Under a quadcopter's body, four arms 17 mm wide and 6 mm thick are held up against the deck by this part. Measured from the body's centre, x right and y forward, the arms run outward at 35.2° to x through M3 screws at (±15.75, ±32.5) and (±35.4, ±46.3), whose heads bear on this part's underside, and the deck above grips each arm as far as 31 mm outward from its inner screw. In flight each arm's root presses down with up to 75 N near the inner screw; four M3 board screws on a 30.5 mm square have their heads 4.35 mm above this part and must be reached from below with a 2 mm hex key, and 2,000 are needed a year for outdoor use.

The arms need a flat face to bear on from below, so this is a plate routed from 3 mm phenolic laminate.

Its four wings reach 31 mm beyond the inner screws, level with the deck's grip, so each arm is held between faces of equal length. Fore and aft the outline follows the outer edges of the arms, and between them it is cut back to 38 mm from the centre, because there is nothing there to clamp. That keeps the plate to about 91 × 113 mm.

The inner screws stand close to the 75 N root loads, so the plate has little span to bend over. All eight arm screws pass through 3.2 mm holes. Four 4 mm holes on the 30.5 mm square let the key through to the board screws but not their heads, which stay captive. A 20 mm square window lightens the middle, clear of every screw.

The part in build123d (millimetres):

```python
"""Clamp plate. Traps the arm roots against the bottom plate; a key reaches the stack screws through it"""

import math
from build123d import *

MOTOR_X, MOTOR_Y = 120, 106
POST_X = 15.75
POST_MID_Y = 32.5
ARM_W = 17
ARM_ANGLE = math.degrees(math.atan2(MOTOR_Y - POST_MID_Y, MOTOR_X - POST_X))
ARM_SCREW_PITCH, WING_REACH = 24, 31  # outward from the inner screw
CLAMP_T, CLAMP_END_Y = 3, 38
BODY_HALF = 23
WAIST_Y = 18.5
WINDOW_R = 3
CLAMP_WINDOW, KEY_HOLE = 20, 4
M3_CLEAR = 3.2
ROTORS = {1: (1, -1, -1, 88.5, 67), 2: (1, 1, 1, 29, 30), 3: (-1, -1, 1, 96, 22), 4: (-1, 1, -1, 33, 35)}
STACK_PITCH = 30.5
CORNERS = [(side, end) for side, end, *_ in ROTORS.values()]


def polar(radius, angle):
    return radius * math.cos(math.radians(angle)), radius * math.sin(math.radians(angle))


def on_arm(along, across=0):
    """A place on the front right arm: outward from its inner screw, and forward of its centre line."""
    (ax, ay), (bx, by) = polar(along, ARM_ANGLE), polar(across, ARM_ANGLE + 90)
    return POST_X + ax + bx, POST_MID_Y + ay + by


def four(x, y, middle=0):
    return [(side * x, middle + end * y) for side, end in CORNERS]


def rounded(corners):
    """A face through corners (x, y, radius), anticlockwise."""
    with BuildSketch() as sketch:
        Polygon(*[corner[:2] for corner in corners], align=None)
        for x, y, radius in corners:
            if radius:
                fillet(sketch.vertices().sort_by_distance((x, y, 0))[0], radius)
    return sketch.sketch


def both_sides(right):
    """The corners of a symmetric outline from those of its right half, tail to nose."""
    return right + [(-x, y, radius) for x, y, radius in reversed(right)]


MID_POSTS = four(POST_X, POST_MID_Y)
ARM_NUTS = four(*on_arm(ARM_SCREW_PITCH))
STACK_HOLES = four(STACK_PITCH / 2, STACK_PITCH / 2)
WING = [(BODY_HALF, WAIST_Y, 6), (*on_arm(WING_REACH, -ARM_W / 2), 2), (*on_arm(WING_REACH, ARM_W / 2), 2)]


def fore_and_aft(front):
    return [(x, -y, radius) for x, y, radius in reversed(front)] + front


inner_x, inner_y = on_arm(0, ARM_W / 2)
notch = inner_x + (CLAMP_END_Y - inner_y) / math.tan(math.radians(ARM_ANGLE))
with BuildPart() as plate:
    with BuildSketch():
        add(rounded(both_sides(fore_and_aft(WING + [(notch, CLAMP_END_Y, 8)]))))
        RectangleRounded(CLAMP_WINDOW, CLAMP_WINDOW, WINDOW_R, mode=Mode.SUBTRACT)
    extrude(amount=CLAMP_T)
    with Locations(*MID_POSTS, *ARM_NUTS):
        Hole(M3_CLEAR / 2)
    with Locations(*STACK_HOLES):
        Hole(KEY_HOLE / 2)

result = plate.part
```
